The hood of our robot needs a firm front edge that fixes it to the two side rails and presses a foam seal onto the electronics tub.

Heights are below the rails' top, distances forward of the hood skirt's front face. The rails' inner faces are 332 mm apart, and each has a hole for an M6 bolt from outside, 12.5 mm down and 10 mm forward. The rails end 22 mm forward. The skirt is an upright 1.5 mm sheet from 3 to 23 mm down, with holes for M5 screws from behind at the middle and 110 mm to either side, 12.5 mm down. The tub's front wall stands from 0 to 2 mm forward and ends 28.5 mm down; 5 mm foam, squeezed to 3.5, goes on top of it. The load is the front of a light hood and the foam's pressure. Rain runs over it. Ten a year.

Five threads in one straight piece call for solid bar, not folded sheet: 6061 flat bar, 20 x 25 mm, sawn, drilled and tapped.

The height follows from the seal. The tub wall ends 28.5 mm below the rail top and the squeezed foam takes 3.5, so a 25 mm bar ends flush with the rails. Its 20 mm width centres on the rail bolts, 10 mm ahead of the skirt, and stays within the rails' front ends.

The bar is 328.8 mm long. That leaves 1.6 mm at each end for a standard large washer, so the bar drops between the rails without scraping their paint and still clamps solidly. Each end has an M6 thread 16 mm deep. Three M5 threads, 11 mm deep, face the skirt; with their tap drill they still end inside the 20 mm width.

The seam between bar and skirt opens behind the foam, so rain that seeps down it would drip into the tub. The bar is therefore bedded in sealant along the whole skirt before its three screws are tightened.

The model, in OpenSCAD:

```openscad
// Front bar. The origin is its centre, 12.5 mm below the rails' top and 10 mm forward of the skirt's front face; x runs along the bar, y rearward to the skirt, z up.

$fn = 96;

TUB_X = 165;
RAIL_GAP = 1;
BAR_W = 20;
BAR_H = 25;
BAR_SCREWS = [-110, 0, 110];
BAR_X = TUB_X + RAIL_GAP - 1.6;
BAR_THREADS = [[5, 11], [6, 16]];  // diameter, depth
PITCH = [[5, 0.8], [6, 1]];        // diameter, pitch
eps = 0.01;

// A blind thread that runs down from z = 0, with its tap drill three pitches deeper.
module tapped_hole(d, depth) {
    pitch = lookup(d, PITCH);
    core = (d - pitch) / 2;
    deep = depth + 3 * pitch;
    rotate_extrude()
        polygon([
            [0, eps], [d / 2, eps], [d / 2, -depth],
            [core, -depth], [core, -deep], [0, -deep - 0.36 * core]
        ]);
}

difference() {
    cube([2 * BAR_X, BAR_W, BAR_H], center = true);
    for (side = [-1, 1])
        translate([side * BAR_X, 0, 0])
            rotate([0, side * 90, 0])
                tapped_hole(6, lookup(6, BAR_THREADS));
    for (x = BAR_SCREWS)
        translate([x, BAR_W / 2, 0])
            rotate([-90, 0, 0])
                tapped_hole(5, lookup(5, BAR_THREADS));
}
```
